Under a gripper's piston a rubber ring, 23.5 x 18 mm, needs a firm floor for the last 0.6 mm of the stroke. Below it is an open magnet cavity, so the floor has to travel along. z = 0 is the ledge that it lands on, at the bottom of a 26.6 mm bore. The cavity under the ledge is 24.2 mm wide and runs from y = -11.05 to 14.4 mm, so there is metal only at the sides and the front. The floor slides on the piston's 17 mm plastic hub, and the rubber starts at z = 1.5. It pushes with 85 N, at tolerance limits up to 189 N. A shoulder 19.4 mm across lifts the floor from below. Air must pass it. Strong magnets move close by. Make 1,500 a year.

With no ledge at the rear, this floor has to bridge the gap as a stiff plate, and it mustn't stick to the magnets. Stainless 304, 1.5 mm thick, does both. I estimate about 70 MPa at the normal push and 150 MPa at the greatest, against a yield near 215 MPa.

It is a flat ring, 26.2 mm outside. That gives 0.2 mm of play a side in the bore and reaches 1 mm over the cavity's edge on each side, and 2 mm at the front. At the rear the cavity extends 1.3 mm beyond it, and air passes through that crescent.

The 17.3 mm hole slides on the hub and leaves about 1 mm a side for the lifting shoulder. The shape is laser-cut from sheet, which needs no tool, and then tumbled so that no burr cuts the rubber or scores the plastic hub.

The model, in CadQuery:

```python
"""Seat ring. The bumper's floor over the magnet cavity. It slides on the piston's hub, and a shoulder below lifts it ahead of the magnets."""

import cadquery as cq

HUB_D = 17  # carries the bumper and its seat ring
SEAT_RING_D, SEAT_RING_T = 26.2, 1.5  # lands on ledges at both sides and the front of the cavity
SEAT_RING_PLAY = 0.3
outer = SEAT_RING_D
inner = HUB_D + SEAT_RING_PLAY
height = SEAT_RING_T

result = cq.Workplane("XY").circle(outer / 2).circle(inner / 2).extrude(height)
```
